Swarf and oil mist must stay out of a gripper's finger slot. Design the flexible cover, 1,500 a year. Datum: centre of the gripper's base, Z up, X across.

The body is 35 × 22 in section, with 0.5 mm corners, and ends at z 63.5. A groove runs round it at z 29, 2 wide and 0.6 deep, with 1 mm corners at its floor.

Two fingers come out of the top. They pivot about Y at x ±11, z 59, and swing from 15 degrees outward, their rest position, to 3 degrees inward. Each blade is 8.5 wide in X and 6.5 thick, with its middle 3.4 outboard of the pivot. It is 39 long from the pivot, and the last 18 must stay bare.

A weak spring opens the fingers, so the cover must not hold them shut. A 5 mm vent at z 24 on the left side must keep breathing. Below z 50, stay within 40 × 27. No clamps; 5 million cycles; 65 °C at most.

The cover has to stretch on, seal by itself and bend millions of times, so it is injection moulded in soft TPE with an even 1.2 mm wall.

It is shaped with the fingers at rest, 15 degrees out. Its stiffness then resists the air that closes them and helps the weak spring. Each sleeve flares toward its root, 8 degrees on the inner side and 6 on the flanks, and blends into the roof with a 7 mm radius, which spreads the bending.

The skirt is 0.2 mm a side smaller than the body, and the cuffs are 0.1 mm a side smaller than the blades, so both grip without clamps. A bead inside the hem lies in the body's groove and stops the skirt from creeping up. Its lower edge is chamfered to ride over the body.

The sleeves end 17.5 mm from the pivots and leave 21.5 mm bare. The hem at z 25.5 overlaps the top 1 mm of the vent; the rest stays open.

CAD program (CadQuery, mm):

```python
"""Boot."""

import math
import cadquery as cq

EDGE = 0.5
LEAD_IN = 0.3
BODY_W = 35
BODY_T = 22
OPEN = 15  # degrees that each finger leans out at rest
PIVOT_X, PIVOT_Z = 11, 59
FINGER_W = 8.5
FINGER_T = 6.5
BLADE_OFFSET = 3.4  # the blade's middle lies outboard of the pivot
BOOT_WALL, HEM_Z, ROOF_Z = 1.2, 25.5, 65
SKIRT_STRETCH, CUFF_STRETCH = 0.2, 0.1  # a side
BOOT_CORNER, BOOT_EDGE, SLEEVE_CORNER, SLEEVE_BLEND = 2.4, 2.2, 2.5, 7
SLEEVE_L, SLEEVE_ROOT = 17.5, -10  # along the finger, from its pivot
SLEEVE_FLARE_IN, SLEEVE_FLARE_SIDE = 8, 6  # degrees
BEAD_Z, BEAD_W, BEAD_DEPTH, BEAD_CORNER = 29, 2, 0.6, 1  # a bead inside the hem lies in a groove round the body
BLADE_IN, BLADE_OUT = BLADE_OFFSET - FINGER_W / 2, BLADE_OFFSET + FINGER_W / 2


def waist_outline(less=0):
    """The floor of the boot's groove, from above."""
    return (
        cq.Sketch()
        .rect(BODY_W - 2 * (BEAD_DEPTH + less), BODY_T - 2 * (BEAD_DEPTH + less))
        .vertices()
        .fillet(BEAD_CORNER - less)
    )


def finger_place(part, side):
    """Puts a part from a finger's own frame into the product: side is 1 on the right, -1 on the left."""
    return (
        part.rotate((0, 0, 0), (0, 1, 0), OPEN)
        .translate((PIVOT_X, 0, PIVOT_Z))
        .rotate((0, 0, 0), (0, 0, 1), 90 - 90 * side)
    )


def boot_form():
    """The boot's outside as one solid: a skirt round the body, and a flared sleeve blended in for each finger."""
    skin, cuff = BOOT_WALL - SKIRT_STRETCH, BOOT_WALL - CUFF_STRETCH
    inner, outer, half = BLADE_IN - cuff, BLADE_OUT + cuff, FINGER_T / 2 + cuff
    length = SLEEVE_L - SLEEVE_ROOT
    flare_in, flare_side = (length * math.tan(math.radians(a)) for a in (SLEEVE_FLARE_IN, SLEEVE_FLARE_SIDE))
    side_profile = (
        cq.Workplane("YZ")
        .polyline([
            (-half - flare_side, SLEEVE_ROOT),
            (half + flare_side, SLEEVE_ROOT),
            (half, SLEEVE_L),
            (-half, SLEEVE_L),
        ])
        .close()
        .extrude(BODY_W, both=True)
    )
    sleeve = (
        cq.Workplane("XZ")
        .polyline([(inner - flare_in, SLEEVE_ROOT), (outer, SLEEVE_ROOT), (outer, SLEEVE_L), (inner, SLEEVE_L)])
        .close()
        .extrude(BODY_T, both=True)
        .intersect(side_profile)
        .edges("not #Z")
        .fillet(SLEEVE_CORNER)
    )
    skirt = (
        cq.Workplane("XY", origin=(0, 0, HEM_Z))
        .rect(BODY_W + 2 * skin, BODY_T + 2 * skin)
        .extrude(ROOF_Z - HEM_Z)
        .edges("|Z")
        .fillet(BOOT_CORNER)
        .faces(">Z")
        .edges()
        .fillet(BOOT_EDGE)
    )
    sleeves = cq.Compound.makeCompound([finger_place(sleeve, side).solids().val() for side in (1, -1)])

    def at_joint(edge):
        """Whether an edge lies where a sleeve meets the skirt."""
        middle = cq.Vertex.makeVertex(*edge.positionAt(0.5).toTuple())
        return middle.distance(skirt.val()) < 1e-3 and middle.distance(sleeves) < 1e-3

    form = skirt.union(cq.Workplane(obj=sleeves).solids())
    return form.edges().filter(at_joint).fillet(SLEEVE_BLEND).solids()


def boot_bead():
    height = BEAD_W / 2 - SKIRT_STRETCH
    waist = cq.Workplane("XY", origin=(0, 0, BEAD_Z)).placeSketch(waist_outline(SKIRT_STRETCH)).extrude(height, both=True)
    return (
        cq.Workplane("XY", origin=(0, 0, BEAD_Z))
        .box(BODY_W + BOOT_WALL, BODY_T + BOOT_WALL, 2 * height)
        .edges("|Z")
        .fillet(BOOT_CORNER - LEAD_IN)
        .cut(waist)
        .faces("<Z")
        .wires(cq.selectors.LengthNthSelector(0))
        .edges()
        .chamfer(EDGE)
    )


def boot_skin():
    """The form hollowed to an even wall, open at the hem and both cuffs."""
    return boot_form().faces("<Z or >Z").shell(-BOOT_WALL)


# Such boots are dipped in PVC plastisol; this one is injected in a polished mould, with no seam on its roof
result = boot_skin().union(boot_bead())
```
